- One sheet of a servo motor's stator pack, 64 mm long, with twelve coils, one round each tooth.
- All sizes are from the motor axis; the top is at 90°.
- Housing: aluminium, 122 mm bore to H7 (up to 0.04 mm larger), fitted hot; it must still grip at 130 °C.
- Locking pin: 5 mm in diameter, reaches 2 mm inside that bore at 90°.
- Rotor: 72 mm in diameter, eight poles, 2500 rpm, so the field alternates at 167 Hz.
- Coils: 31 turns of two 0.8 mm wires each, wound from the bore, over 0.25 mm insulation.
- Torque: 6 N m continuous, 18 N m peak.
- Sheets must hold together as a pack before winding.
- 512,000 sheets a year.

At half a million sheets a year this is a progressive-die part. M400-50A, 0.5 mm thick, keeps eddy losses moderate at 167 Hz.

The 74 mm bore leaves a 1 mm air gap. Teeth are 11 mm wide with parallel sides, so each carries its flux evenly. The ring behind the slots is 6.9 mm at its thinnest; it takes half a tooth's flux, which needs 5.5 mm. A slot has 189 mm² for 62 mm² of copper, and the rest is left for insulation and the winding needle. Its mouth is 3 mm, enough for two wires side by side.

The outside is 122.22 mm, give or take 0.02 mm. The smallest sheet in the largest H7 bore, 122.20 in 122.04 mm, has 0.16 mm of interference, which lasts through 114 K of heating, to 134 °C; the 130 °C takes at least 0.154 mm. An outside of 122.16 mm would do in a bore of exactly 122 mm, but in the largest only 0.12 mm would be left, which is gone after 86 K, at 106 °C. The tightest pair has 0.24 mm, and the housing still slips over it: at 220 °C its bore is over 0.5 mm wider. A 5 mm notch fits the pin tightly and sits behind a tooth, not over a slot.

Six half-sheared pegs, 3 mm across and 0.25 mm high, press into the next sheet with 0.02 mm of interference. They lie in the tooth roots. If every sheet had them, one pack would hang on the next, so in every 128th sheet the die pierces 2.98 mm holes right through instead. This end sheet holds its neighbour's pegs and has none of its own; the program builds it as `end_sheet`, beside the ordinary sheet.

The model, in CadQuery:

```python
"""Stator lamination."""

import math
import cadquery as cq


def polar(r, degrees):
    return r * math.cos(math.radians(degrees)), r * math.sin(math.radians(degrees))


def ring_of(r, count, first=0):
    return [polar(r, first + 360 * k / count) for k in range(count)]


BORE_D = 122
SHEET_T = 0.5
INTERLOCK_D, INTERLOCK_H, INTERLOCK_FIT = 3, 0.25, 0.02  # half-sheared pegs by which the dies stack the sheets to packs
STATOR_INTERLOCK_PCD = 102
SLOTS, STATOR_ID, SHRINK_FIT = 12, 74, 0.22  # +-0.02, shrunk on at 220 C: even with the largest H7 bore the housing grips up to 134 C
NOTCH_DEPTH = 2.5
STATOR_PIN_D = 5
TOOTH_W, SLOT_TOP, SLOT_FLOOR, SLOT_MOUTH, TIP_R = 11, 39.5, 53.5, 3, 38.3
STATOR_INTERLOCKS = ring_of(STATOR_INTERLOCK_PCD / 2, SLOTS // 2)

HALF_SLOT = 180 / SLOTS


def slot_half_width(u):
    """Half the slot's width at the radius u, between parallel-sided teeth."""
    return u * math.tan(math.radians(HALF_SLOT)) - TOOTH_W / 2 / math.cos(math.radians(HALF_SLOT))


SLOT_SIDE = [(STATOR_ID / 2 - 2, SLOT_MOUTH / 2), (TIP_R, SLOT_MOUTH / 2), (SLOT_TOP, slot_half_width(SLOT_TOP)), (SLOT_FLOOR, slot_half_width(SLOT_FLOOR))]
SLOT_OUTLINE = [(u, -v) for u, v in SLOT_SIDE] + SLOT_SIDE[::-1]
NOTCH_OUTLINE = [(side * STATOR_PIN_D / 2, BORE_D / 2 + rise) for side, rise in ((-1, -NOTCH_DEPTH), (1, -NOTCH_DEPTH), (1, 0.4), (-1, 0.4))]


def interlock(sheet, places):
    """A pit in a sheet's underside and the peg above it, which is tight in the next sheet's pit."""
    pegs = cq.Workplane("XY", origin=(0, 0, SHEET_T)).pushPoints(places).circle(INTERLOCK_D / 2).extrude(INTERLOCK_H)
    pits = cq.Workplane("XY").pushPoints(places).circle((INTERLOCK_D - INTERLOCK_FIT) / 2).extrude(INTERLOCK_H)
    return sheet.union(pegs).cut(pits)


def make_lamination():
    slot = cq.Workplane("XY").polyline(SLOT_OUTLINE).close().extrude(SHEET_T)
    notch = cq.Workplane("XY").polyline(NOTCH_OUTLINE).close().extrude(SHEET_T)
    lamination = (
        cq.Workplane("XY")
        .circle((BORE_D + SHRINK_FIT) / 2)
        .circle(STATOR_ID / 2)
        .extrude(SHEET_T)
    )
    for k in range(SLOTS):
        lamination = lamination.cut(slot.rotate((0, 0, 0), (0, 0, 1), HALF_SLOT + 360 * k / SLOTS))
    return interlock(lamination.cut(notch), STATOR_INTERLOCKS)


result = make_lamination()
```
